One pole of a six-socket mains strip: it feeds every socket and grips the plugs' pins. The same part, turned half round, serves the other pole. Datum: row centre, z up from the strip's underside.

- Socket centres at x = ±22, ±66, ±110, y = 0. On the −x side of each, a pin arrives at 9.5 mm (4 or 4.8 mm thick) or 13 mm (5 mm thick), ending at z = 9.
- 16 A continuous; a plug should need 10 to 50 N to withdraw.
- Hangs under a deck at z = 15.3, on 1.6 mm studs at x = 0, ±88, y = 9.4. Hooks catch an edge at z = 8.5, just outside y = 13. The jaws may rise through the deck to z = 17.4, in windows from 6.7 to 15.8 mm on the −x side of each socket centre and out to y = ±4.6.
- The tray's floor is at z = 2.2.
- Keep 3 mm from the other pole and from earth metal, which lies within 4.1 mm of each socket centre in x and at y = 10 to 14.2 below z = 3.9.
- A 1.5 mm² core solders on at either end, and a thin lamp lead at one.
- 400,000 a year.

The two pin positions are 3.5 mm apart, closer than a pin is thick, so one pair of flat jaws 7.2 mm wide serves both.

The strip is 0.55 mm phosphor bronze. The jaws stand 2.0 mm apart at rest and press with about 9.3 N on a 4 mm pin and 14.4 N on a 5 mm one. At a friction of 0.3, two 4 mm pins hold with 4 × 9.3 × 0.3 = 11 N. Jaws 2.5 mm apart would press with 7 N and hold with only 4 × 7 × 0.3 = 8.4 N, 1.6 N short of the 10 N asked. Stress at the foot is 14.4 × 12.7 / 0.363 = 504 MPa, where brass would take a set, so the strip is ordered in a temper that yields at no less than 550 MPa. Its grain runs across the bar, because strip this hard may crack at a bend along the grain.

Each grip hangs by its foot from a link 5 mm wide, so both jaws can spring. The connecting toe narrows to 4.2 mm, or 2.3 mm², the hottest spot to watch in test. The main strip is an angle of about 6 mm²; its flange adds stiffness and gives the hooks their edge.

The middle stud hole is round and the outer two are slots, which allows for differences in length. A progressive die makes the comb in one piece, at the price of much scrap.

The part in FreeCAD (millimetres):

```python
"""Live bar. Line or neutral: six grips, each wide enough for both pin spacings and hung by its foot, so that both jaws spring."""

import math

import FreeCAD as App
import Part
from FreeCAD import Vector

BASE_WALL = 2.2
PLAY = 0.2
COUNT, PITCH = 6, 44
SOCKETS = [PITCH * (i - (COUNT - 1) / 2) for i in range(COUNT)]
FLOOR = 28
WELL_WALL = 1.7
BOX_TOP = FLOOR - WELL_WALL
SHUTTER_H = 5.3
TIP_ROOM, TIP_DROP = 2, 2.2  # free height over and under the shutter that slides above the deck
SHUTTER_Z = BOX_TOP - TIP_ROOM - SHUTTER_H
DECK = 1.5
DECK_TOP = SHUTTER_Z - TIP_DROP
DECK_Z = DECK_TOP - DECK
STUD_XS = (-2 * PITCH, 0, 2 * PITCH)
STUD_Y = 9.4
STUD_D = 1.6
STUD_SLOT = 0.6
STRIP, BEND_R, WIRE_HOLE, LEAD_HOLE = 0.55, 1.1, 2, 1.2
GRIP_X, GRIP_W, GRIP_Z = 11, 7.2, BASE_WALL + 0.1 + STRIP / 2
GRIP_LINE = [(0, GRIP_Z), (3.8, GRIP_Z), (1.17, 15.7), (2.32, 16.95)]  # two like jaws 2.0 apart: 9 N on a 4 mm pin, 14 N on a 5 mm one
LINK_W, LINK_Y, LINK_GAP, TOE_W = 5, 6, 0.7, 4.2
LINK_X = GRIP_X + GRIP_W / 2 + LINK_GAP + LINK_W / 2
BAR_L, BAR_INNER, BAR_Y, BAR_Z, FLANGE_Y = 2 * (SOCKETS[-1] + LINK_X) + LINK_W, 7.7, 9, DECK_Z - STRIP / 2, 12.7
BAR_WIRE_X, BAR_LEAD_X, BAR_WIRE_Z = BAR_L / 2 - 3, BAR_L / 2 - 8, 11.2
FLANGE_Z = 8.5
BAR_LINE = [(BAR_INNER, BAR_Z), (FLANGE_Y, BAR_Z), (FLANGE_Y, FLANGE_Z)]
LINK_LINE = [(BAR_Y, BAR_Z), (LINK_Y, BAR_Z), (LINK_Y, GRIP_Z), (-TOE_W / 2, GRIP_Z)]


def both_sides(line):
    return [(-y, z) for y, z in line[:0:-1]] + line[1:]


def bent_strip(line, thickness, width, radius=BEND_R):
    points = [Vector(0, y, z) for y, z in line]
    runs = [(b - a).normalize() for a, b in zip(points, points[1:])]
    middle_r = radius + thickness / 2

    # the ends of the straight runs and the middles of the bends along the middle of the strip, with their directions
    ends = [(points[0], runs[0])]
    for p, a, b in zip(points[1:], runs, runs[1:]):
        half = a.getAngle(b) / 2
        setback = middle_r * math.tan(half)
        middle = p + (b - a).normalize() * (middle_r / math.cos(half) - middle_r)
        ends += [(p - a * setback, a), (middle, (a + b).normalize()), (p + b * setback, b)]
    ends.append((points[-1], runs[-1]))

    left, right = [
        [p + Vector(-width / 2, -s * d.z, s * d.y) for p, d in ends]
        for s in (thickness / 2, -thickness / 2)
    ]
    edges = []
    for side, following in ((right, left[-1]), (left[::-1], right[0])):
        edges.append(Part.LineSegment(side[0], side[1]).toShape())
        for start, middle, end, run_end in zip(side[1::3], side[2::3], side[3::3], side[4::3]):
            edges.append(Part.Arc(start, middle, end).toShape())
            edges.append(Part.LineSegment(end, run_end).toShape())
        edges.append(Part.LineSegment(side[-1], following).toShape())
    return Part.Face(Part.Wire(edges)).extrude(Vector(width, 0, 0))


def slot(x, y, z, length, diameter, height):
    r = diameter / 2
    x1, x2 = x - length / 2 + r, x + length / 2 - r
    a, b = Vector(x1, y - r, z), Vector(x2, y - r, z)
    c, d = Vector(x2, y + r, z), Vector(x1, y + r, z)
    outline = [
        Part.LineSegment(a, b),
        Part.Arc(b, Vector(x2 + r, y, z), c),
        Part.LineSegment(c, d),
        Part.Arc(d, Vector(x1 - r, y, z), a),
    ]
    return Part.Face(Part.Wire([e.toShape() for e in outline])).extrude(Vector(0, 0, height))


bar = bent_strip(BAR_LINE, STRIP, BAR_L)  # the flange stiffens it and carries half the current
for x, d in ((-BAR_WIRE_X, WIRE_HOLE), (BAR_WIRE_X, WIRE_HOLE), (BAR_LEAD_X, LEAD_HOLE)):
    bar = bar.cut(
        Part.makeCylinder(d / 2, 2 * STRIP, Vector(x, FLANGE_Y - STRIP, BAR_WIRE_Z), Vector(0, 1, 0))
    )

# the middle stud fixes it lengthwise
bar = bar.cut(Part.makeCylinder((STUD_D + PLAY) / 2, STRIP, Vector(STUD_XS[1], STUD_Y, DECK_Z - STRIP)))
for x in STUD_XS[::2]:
    bar = bar.cut(slot(x, STUD_Y, DECK_Z - STRIP, STUD_SLOT + STUD_D + PLAY, STUD_D + PLAY, STRIP))

link = bent_strip(LINK_LINE, STRIP, LINK_W).translated(Vector(-LINK_X, 0, 0))
toe = Part.makeBox(LINK_X - GRIP_X, TOE_W, STRIP, Vector(-LINK_X, -TOE_W / 2, GRIP_Z - STRIP / 2))
jaws = bent_strip(both_sides(GRIP_LINE), STRIP, GRIP_W).translated(Vector(-GRIP_X, 0, 0))
grip = link.fuse(toe).fuse(jaws).removeSplitter()
for x in SOCKETS:
    bar = bar.fuse(grip.translated(Vector(x, 0, 0)))

result = bar.removeSplitter()
Part.show(result)
```
